On a brass telescope's focuser, a ring turns on a sleeve and needs something to keep it there. The same piece should steady the sliding focus tube farther out. We build 300 a year.

The sleeve's rear shoulder is the datum. Behind it the sleeve carries a 28.5 mm thread of 0.5 mm pitch and ends at 5.5 mm; the first 1.5 mm is a relief. The focus ring has a 30 mm bore and a 37 mm outside diameter, and ends 0.1 mm short of the datum. It pushes back with a few newtons. A helical groove in its bore, 5.6 mm wide, 34.4 mm across the floor and of 8 mm lead, runs out through its rear face.

The focus tube is 25.94 mm in diameter and slides through. A strip of felt, 0.8 mm thick and 12 mm wide, is to be glued inside your piece to drag on it. The eyepiece comes within 79 mm of the datum. The outside is polished and visible.

Holding the ring takes only a flange, but steadying the tube calls for reach, so the keeper is a sleeve 52 mm long. The felt fits near its far end, well beyond the threaded sleeve's own support, and the eyepiece still has 27 mm of room.

It is turned from C360 brass. The front flange is 33.5 mm across and reaches 1.75 mm past the edge of the ring's 30 mm bore. The ring's groove is cut deeper than that and opens 5.6 mm in every 8 mm, or 70% of the circle. The flange therefore bears on less than a third of the circle, which is enough for a few newtons. It seats on the shoulder, so tightening does not pinch the ring. The thread engages for 4 mm, eight pitches, and ends in a relief.

The 27 mm bore leaves 0.53 mm around the tube. Felt 0.8 mm thick is squeezed by a third, and the brass never touches the tube. The outside is 31 mm, a 2 mm wall, with three turned coves for appearance. The deepest takes 1 mm and lies beyond the thread, so 1 mm of wall remains.

The model, in OpenSCAD:

```openscad
// Ring keeper.

$fn = 96;

RELIEF = 1.5;
SLEEVE_THREAD = 28.5;
SLEEVE_THREAD_L = 5.5;
KEEPER_D = 31;
KEEPER_BORE = 27;
KEEPER_L = 52;
KEEPER_COVES = [[10.5, 3, 1], [16, 0.5, 0.4], [20, 0.5, 0.4]];  // place, radius, depth

depth = SLEEVE_THREAD_L + RELIEF;
eps = 0.01;

// cylinder with its top edge rounded
module rounded_cylinder(d, h, r) {
    rotate_extrude()
        hull() {
            square([d / 2, h - r]);
            square([d / 2 - r, h]);
            translate([d / 2 - r, h - r])
                circle(r);
        }
}

module flange() {
    rounded_cylinder(33.5, 1.5, 0.5);
}

// the groove that ends the inside thread
module relief() {
    translate([0, 0, SLEEVE_THREAD_L])
        cylinder(d = SLEEVE_THREAD + 0.2, h = RELIEF);
}

module cove(z, r, deep) {
    rotate_extrude()
        translate([KEEPER_D / 2 - deep + r, z])
            circle(r);
}

module keeper() {
    difference() {
        union() {
            rounded_cylinder(KEEPER_D, KEEPER_L, 1);
            flange();
        }

        translate([0, 0, -eps])
            cylinder(d = KEEPER_BORE, h = KEEPER_L + 2 * eps);
        translate([0, 0, -eps])
            cylinder(d = SLEEVE_THREAD, h = depth + eps);

        relief();

        for (c = KEEPER_COVES)
            cove(c[0], c[1], c[2]);
    }
}

keeper();
```
